A drone's nose camera tilts from level to 90° down, and this piece is the larger part of its case. Measured in mm from the tilt axis at the middle of the camera's width, it meets a lid at x 5, in the plane of the lens's centre, and turns on the other side in a 5.3 saddle between x -10.75 and -12.15; it holds one end of a sensor board 17.6 wide, 8.8 high and 1 thick, which lies 3.2 to 4.2 ahead of the axis, and a front panel is glued on 9.5 ahead of the axis, its 6.0 spigot round the lens. The body's opening is 21 wide and leaves a radius of 7.6 behind the axis, the loads are only the camera's few grams, and 60,000 a year are made.

With so little load, the space decides the shape. The back is round about the tilt axis with a 7.3 radius, so the 0.3 gap to the body stays the same at every angle.

The case is ABS with 1.1 walls, moulded as a cup 15.3 deep that draws along the axis with 0.6° of draft. Parting it through the lens's centre puts half of the 6.2 lens opening at its rim, so no slide is needed for it, and the module goes in from the side.

A block in the closed end has a pocket 1.06 x 8.86 for the board's end. This leaves 0.03 a side for glue and sets the sensor square to the lens opening. The pocket's mouth is chamfered by 0.2.

The trunnion is 5.2 across, which gives 0.05 a side in the saddle. It reaches x -12.6, right through the saddle, and is bored 3.3.

CAD program (CadQuery, mm):

```python
"""Camera housing."""

import cadquery as cq

FIT_DRAFT = 0.6
TRUNNION_D = 5.2
TRUNNION_BORE = 3.3
TRUNNION_X = 12.6
CAMERA_W, CAMERA_H, CAMERA_FRONT, CAMERA_R, CAMERA_WALL = 20.6, 14.6, 9.5, 3, 1.1
LENS_X = 5
LENS_D = 7
SENSOR_Y, SENSOR_BOARD, SENSOR_GAP = -3.2, (17.6, 1, 8.8), 0.03  # the gap is a side, for glue


def camera_form(side, inset):
    """The part of the camera's housing on one side of its seam, which runs through the lens."""
    r, front = CAMERA_H / 2 - inset, CAMERA_FRONT - inset
    return (
        cq.Workplane("YZ", origin=(LENS_X, 0, 0))
        .moveTo(-front, -r)
        .lineTo(0, -r)
        .threePointArc((r, 0), (0, r))
        .lineTo(-front, r)
        .close()
        .extrude(side * (CAMERA_W / 2 - inset) - LENS_X, taper=FIT_DRAFT)
        .faces(">X" if side > 0 else "<X")
        .edges("not <Y")
        .fillet(CAMERA_R - inset)
    )


def lens_opening():
    return cq.Workplane("XZ", origin=(LENS_X, 2 - CAMERA_FRONT, 0)).circle(LENS_D / 2 - 0.4).extrude(3)


def camera_half(side):
    """Shell and lens opening."""
    wall_x, (wide, thick, high), middle = side * (CAMERA_W / 2 - CAMERA_WALL), SENSOR_BOARD, SENSOR_Y - SENSOR_BOARD[1] / 2
    mouth = side * (wide / 2 - 1.35)

    trunnion = cq.Workplane("YZ", origin=(wall_x, 0, 0)).circle(TRUNNION_D / 2).extrude(side * TRUNNION_X - wall_x)
    bore = cq.Workplane("YZ", origin=(side * 8, 0, 0)).circle(TRUNNION_BORE / 2).extrude(side * 6)
    holder = (
        cq.Workplane("YZ", origin=(mouth, middle, 0))
        .rect(2 * 1.7, CAMERA_H)
        .extrude(wall_x + side * 0.3 - mouth)
        .intersect(camera_form(side, CAMERA_WALL / 2))
    )
    pocket = (
        cq.Workplane("YZ", origin=(mouth, middle, 0))
        .rect(thick + 2 * SENSOR_GAP, high + 2 * SENSOR_GAP)
        .extrude(side * (wide / 2 + SENSOR_GAP) - mouth)
    )
    pocket_rim = cq.selectors.BoxSelector(
        (mouth - 0.01, middle - thick, -high / 2 - 0.1),
        (mouth + 0.01, middle + thick, high / 2 + 0.1),
    )

    return (
        camera_form(side, 0)
        .cut(camera_form(side, CAMERA_WALL))
        .union(trunnion)
        .cut(bore)
        .cut(lens_opening())
        .union(holder)
        .cut(pocket)
        .edges(pocket_rim)
        .chamfer(0.2)
    )


result = camera_half(-1)
```
